The lower rail of a robot's fork gripper is a steel channel with square outer corners, 60 mm wide, 30 high and 3 thick, sawn square at both ends and open underneath. Close off those ends so that trays, tubes and hands do not catch on the sawn edges. Nothing may stand out beyond the channel's outline, because air tubes and racks pass close by. The caps carry no working load; they are joined to the frame before it is painted. Two to a gripper makes 600 a year.

Nothing may project, so the cap is a plain rectangle of 60 x 30 mm, flush with the channel on all sides. Set on the end face, it needs no fitting to the channel's inside, and a fillet weld runs round the inner corner, reached from the open underside. Its corners are rounded to 2 mm, since they are what a hand or a tube would now meet. The channel's own corners are square, though, and left so, each of the four would stand 0.8 mm out past the cap, with its sawn edge bare. After welding and before painting, they are therefore filed down to the cap's 2 mm radius, running out over the last 10 mm of the channel. The cap guides the file, and the upper two corners keep 3.4 mm of steel outside the channel's inner corner, more than its wall. It is handwork on eight corners to a gripper.

With no load to carry, thickness is chosen for welding. At 4 mm the cap is a little heavier than the channel's 3 mm wall, so the weld does not burn through it first. S235 joins the channel without special care.

It is cut by laser from sheet and tumbled, which takes the burr off every edge, and is painted with the frame.

CAD program (FreeCAD, mm):

```python
"""Rail cap."""

import FreeCAD as App
import Part
from FreeCAD import Vector

CHEEK_T = 4
RAIL = (60, 30, 3)

piece = Part.makeBox(RAIL[0], RAIL[1], CHEEK_T, Vector(-RAIL[0] / 2, -RAIL[1], 0))

# After welding, the channel's square corners are filed down to these
corners = [e for e in piece.Edges if e.BoundBox.ZLength > CHEEK_T / 2]
piece = piece.makeFillet(2, corners)

result = piece
Part.show(result)
```
